Please design the face of a small teaching robot. It must read as a cat, the customer's sign, and hold an ultrasonic sensor that looks through it. Datum is the middle of its bottom edge, which stands on a flat foot. The sensor has two round cans, 16 mm across and 26 mm apart, and a board with four screw holes at 41 x 16 mm, centred on the cans. The cans' axes should be at least 20 mm above the foot. Two M3 x 10 screws come up through the 3 mm foot, 7 mm either side of the middle, so 7 mm of thread stands above it. Keep the face under 50 mm high. It carries only the 10 g sensor, but gets knocked by hands and walls. Yearly need: 2,000.

The sensor's two cans make the cat's eyes, so one flat outline does both jobs. I laser-cut it from 3 mm cast acrylic, 60 mm wide and 44 mm high.

The eyes are 17.5 mm holes, 25 mm apart and 23 mm up. A 16 mm can at 13 mm from the middle clears them by 0.25 mm on the outside and 1.25 mm on the inside. Four 2.5 mm holes take the board.

Acrylic this thin can't be tapped in its edge. Each screw therefore enters a slot 3.2 mm wide and 9.3 mm high, crossed 2.7 mm above the foot by a pocket for an M3 nut. The nut ends at most 5.4 mm up, inside the 7 mm of thread.

The inner corners at the ears have a 2 mm radius, because cracks start there. The thinnest webs, 1.3 mm between eye and board holes, and the sharp corners of the nut slots are the weak spots.

CAD program (OpenSCAD, mm):

```openscad
// Cat face. Drawn flat, standing on the X axis.

$fn = 96;
eps = 0.01;

SHEET = 3;
M3_CLEAR = 3.2;
M3_NUT_AF = 5.5;
M3_NUT_H = 2.4;
FACE_SCREW_PITCH = 14;
CHIN = [19.3, 0];
CHEEK = [30, 28];
EAR_TIP = [27.3, 45];
EAR_ROOT = [22, 37.6];
BROW_H = 42.5;
CHIN_R = 8;
EAR_TIP_R = 0.7;
EAR_ROOT_R = 2;
EYE_D = 17.5;  // these pass the 16 mm cans of an HC-SR04, 26 apart
EYE_PITCH = 25;
EYE_H = 23;
SENSOR_HOLE_D = 2.5;  // HC-SR04
SENSOR_PITCH = [41, 16];
BROW_SLOT = [10, 2.7];
BROW_SLOT_H = 30.8;
MOUTH = [10, 5];
MOUTH_H = 14.5;
MOUTH_R = 1.5;
T_SLOT_H = 9.3;
T_NUT_AT = 2.7;
T_NUT_PLAY = 0.3;

function flip(point) = [-point[0], point[1]];

function circumcentre(a, b, c) =
    let (u = b - a, v = c - a)
    a + [v[1] * (u * u) - u[1] * (v * v), u[0] * (v * v) - v[0] * (u * u)] / (2 * cross(u, v));

// Disc whose edge passes through three points
module disc_through(a, b, c) {
    centre = circumcentre(a, b, c);
    translate(centre) circle(norm(a - centre), $fn = 360);
}

module round_outer(r) {
    offset(r = r) offset(delta = -r) children();
}

// Both cheeks and the chin, running on above the ears
module cheeks() {
    intersection() {
        disc_through(CHIN, CHEEK, EAR_TIP);
        mirror([1, 0]) disc_through(CHIN, CHEEK, EAR_TIP);
        translate([-50, 0]) square(100);
    }
}

// The open space between the ears, down to the brow
module between_ears() {
    above = EAR_ROOT + 5 * (EAR_TIP - EAR_ROOT);
    difference() {
        polygon([flip(EAR_ROOT), EAR_ROOT, above, flip(above)]);
        disc_through(EAR_ROOT, [0, BROW_H], flip(EAR_ROOT));
    }
}

module outline() {
    round_outer(EAR_TIP_R) difference() {
        round_outer(CHIN_R) cheeks();
        round_outer(EAR_ROOT_R) between_ears();
    }
}

// T-slot for an ISO 4032 M3 nut
module t_slot() {
    nut = [M3_NUT_AF + T_NUT_PLAY, M3_NUT_H + T_NUT_PLAY];
    translate([-M3_CLEAR / 2, -eps]) square([M3_CLEAR, T_SLOT_H + eps]);
    translate([-nut[0] / 2, T_NUT_AT]) square(nut);
}

linear_extrude(SHEET) difference() {
    outline();
    translate([0, EYE_H]) for (side = [-1, 1]) {
        translate([side * EYE_PITCH / 2, 0]) circle(d = EYE_D);
        for (y = [-1, 1])
            translate([side * SENSOR_PITCH[0] / 2, y * SENSOR_PITCH[1] / 2])
                circle(d = SENSOR_HOLE_D);
    }
    translate([0, BROW_SLOT_H]) hull() for (side = [-1, 1])
        translate([side * (BROW_SLOT[0] - BROW_SLOT[1]) / 2, 0]) circle(d = BROW_SLOT[1]);
    translate([0, MOUTH_H]) offset(r = MOUTH_R)
        square([MOUTH[0] - 2 * MOUTH_R, MOUTH[1] - 2 * MOUTH_R], center = true);
    for (side = [-1, 1])
        translate([side * FACE_SCREW_PITCH / 2, 0]) t_slot();
}
```
